Please design the near-side main tube of a folding beach wheelchair, 2,000 a year. It slopes 37° down to the rear wheel. Positions run along it from the top hinge axis, then square to its centre line.

- 0: 11.75 mm hinge bush, right through.
- 199, 4 above: lock pivot, 11.75 through the outer wall, M6 through the inner.
- 181, 4 below: middle of the swing of the hook's 5 mm peg. It reaches through the outer wall, swings 4.7 mm and must be stopped at both ends.
- 197, 11 below: 1.4 mm spring tang, outer wall.
- 377 and 460: M6 screws hold a cross member against the inner side, through 10 mm sleeves.
- 450 to 463, on top: a 6 mm wide aluminium lug, welded on, which stops the runner.
- 540: axle sleeve, 22.04, pressed in.

A runner with a 40.6 x 20.6 opening slides from 206 to 450. Plugs reach 13 mm into the ends. The wheel pushes up with 570 N, 122 mm outboard of the centre line. Salt water gets inside.

The runner needs a smooth outside with a little play, so I take 40 x 20 box tube, which leaves 0.3 mm all round. Aluminium 6061-T6 with 2.5 mm walls keeps it light. The axle hole is its weakest section sideways, and there the wheel bends it with 570 x 122 x sin 37° = 42 Nm on 768 mm³, or 55 MPa.

It is sawn 588 long, and drilled and bored on a mill. Then the stop lug is welded on, and the tube is powder coated black with the axle hole and the cross member's two sleeve holes masked, because a coat of up to 0.1 mm in there would spoil the axle sleeve's 0.04 mm press fit and could take up all of the 0.2 mm play round the 10 mm sleeves. The ends stand 20 past the hinge and 28 past the axle.

At the cross member the inner wall has 10.2 mm holes and the outer wall 6.4. The sleeves pass the inner wall and stand against the outer one, so the screws can't crush the tube. One 9.7 mm hole stops the hook's peg both ways: 5 of peg and 4.7 of swing. A 6 mm drain in the underside, at 551, lies just above the lower plug.

The model, in CadQuery:

```python
"""Near diagonal."""

from math import atan2, cos, degrees, radians, sin
import cadquery as cq

THICK_WALL = 2.5
HOLE6 = 6.4
EYE = 12
DIAG_H, DIAG_W, DIAG_R = 40, 20, 3
SPIGOT_D = 22
AXLE_AT, DIAG_TOP, DIAG_TAIL = 540, 20, 28
KNEE = (228, 40)
CROSS_BOLTS = (377, 460)
CROSS_SLEEVE = (HOLE6, 10, DIAG_W - THICK_WALL)  # bore, outside and length of the sleeves through which those bolts clamp
RUNNER_L = 40
STOP_D = 18
LOCK = (KNEE[0] - (RUNNER_L + STOP_D) / 2, 4)
HOOK_LIFT = 14
HOOK_ANGLE = degrees(atan2(KNEE[1] - LOCK[1], KNEE[0] - LOCK[0]))
WIRE = 1.4
COIL_R = 7.8
SPRING_LEG = 14
TANG_HOLE = 3
TANG = (SPRING_LEG - 0.6, COIL_R)  # its hole, in the spring's own side view
PEG_D, PEG_HOLE = 5, 9.7  # the hook's peg takes the spring, and stops it both ways in a hole of the diagonal
PEG = (-16, COIL_R + (WIRE + PEG_D) / 2)


def on_hook(point, lift=0):
    """The place (x, z) on the diagonal of a point of the hook."""
    a = radians(HOOK_ANGLE + lift)
    x, z = point
    return (LOCK[0] + x * cos(a) - z * sin(a), LOCK[1] + x * sin(a) + z * cos(a))


PEG_SWING = [on_hook(PEG, lift) for lift in (0, HOOK_LIFT)]
PEG_MIDDLE = tuple((a + b) / 2 for a, b in zip(*PEG_SWING))
DIAGONAL_HOLES = [((0, 0), EYE), (LOCK, HOLE6), *[((x, 0), HOLE6) for x in CROSS_BOLTS], ((AXLE_AT, 0), SPIGOT_D)]
STOP_HOLE, HOOK_TANG = (LOCK, EYE), on_hook((-TANG[0], -TANG[1]))
OUTER_HOLES = [STOP_HOLE, (PEG_MIDDLE, PEG_HOLE), (HOOK_TANG, TANG_HOLE)]  # in one wall of the near diagonal
INNER_HOLES = [((x, 0), CROSS_SLEEVE[1] + 0.2) for x in CROSS_BOLTS]
DRAIN, DRAIN_D = (AXLE_AT + 11, 0, -DIAG_H / 2), 6
side = -1

length = DIAG_TOP + AXLE_AT + DIAG_TAIL
bore = (
    cq.Workplane("YZ", origin=(-DIAG_TOP, 0, 0))
    .rect(DIAG_W - 2 * THICK_WALL, DIAG_H - 2 * THICK_WALL)
    .extrude(length)
    .edges("|X")
    .fillet(DIAG_R - THICK_WALL)
)
diagonal = (
    cq.Workplane("YZ", origin=(-DIAG_TOP, 0, 0))
    .rect(DIAG_W, DIAG_H)
    .extrude(length)
    .edges("|X")
    .fillet(DIAG_R)
    .cut(bore)
)

for place, d in DIAGONAL_HOLES:
    diagonal = diagonal.cut(cq.Workplane("XZ").moveTo(*place).circle(d / 2).extrude(DIAG_W, both=True))

diagonal = diagonal.cut(cq.Workplane("XY", origin=DRAIN).circle(DRAIN_D / 2).extrude(2 * THICK_WALL))

for wall, holes in ((side, OUTER_HOLES), (-side, INNER_HOLES)):
    for place, d in holes:
        diagonal = diagonal.cut(
            cq.Workplane("XZ", origin=(0, wall * DIAG_W / 2, 0))
            .moveTo(*place)
            .circle(d / 2)
            .extrude(wall * 2 * THICK_WALL)
        )

result = diagonal
```
